In a single-acting hydraulic cylinder, a U-cup seal sits in an open step at the piston's lower end. Something must keep it there.

- Cylinder bore: 63 mm.
- The seal is 53 mm inside, 63 mm outside and 7 mm high. The step is 53 mm in diameter and 7.3 mm high.
- The piston's end face has two M6 threads, 16 mm to each side of the centre. The screw heads are 10 mm wide.
- Oil at up to 140 bar comes from below and must reach the seal's lips freely.
- If the truck's rubber buffers yield, the piston comes down on a 20 mm boss at the centre of the cylinder's base.
- The part lives in hydraulic oil; no burr or flake may come loose.
- One per cylinder, 100 a year.

Oil pressure pushes the seal up against the piston, so this part only stops it from slipping off when the pressure is low. A flat disc is enough.

I cut it by laser from 3 mm S355, 60 mm in diameter, with two 6.6 mm holes. It covers the seal's inner edge by 3.5 mm all round. Between disc and bore a 1.5 mm gap remains, through which oil reaches the lips. The pressure is the same on both faces and does not bend it.

The step is 0.3 mm higher than the seal, so the disc lies hard on the piston and does not squeeze the seal. The middle stays plain. The screw heads leave 22 mm between them, and the 20 mm boss meets flat steel backed by the piston.

Tumbling takes off the laser's burr, which could otherwise score bore and seal. The disc is then blackened.

CAD program (CadQuery, mm):

```python
"""Seal washer."""

import cadquery as cq

SIDES = (1, -1)
CLEAR = {3: 3.4, 4: 4.5, 5: 5.5, 6: 6.6, 8: 9, 10: 11, 12: 13.5, 16: 17.5}


def grid(u, *rows):
    return [(side * u, v) for v in rows for side in SIDES]


BARREL_BORE = 63
PISTON_SCREWS = grid(16, 0)

washer = (
    cq.Workplane("XY")
    .circle((BARREL_BORE - 3) / 2)
    .extrude(3)
    .faces(">Z")
    .workplane(origin=(0, 0, 3))
    .pushPoints(PISTON_SCREWS)
    .hole(CLEAR[6])
)

result = washer
```
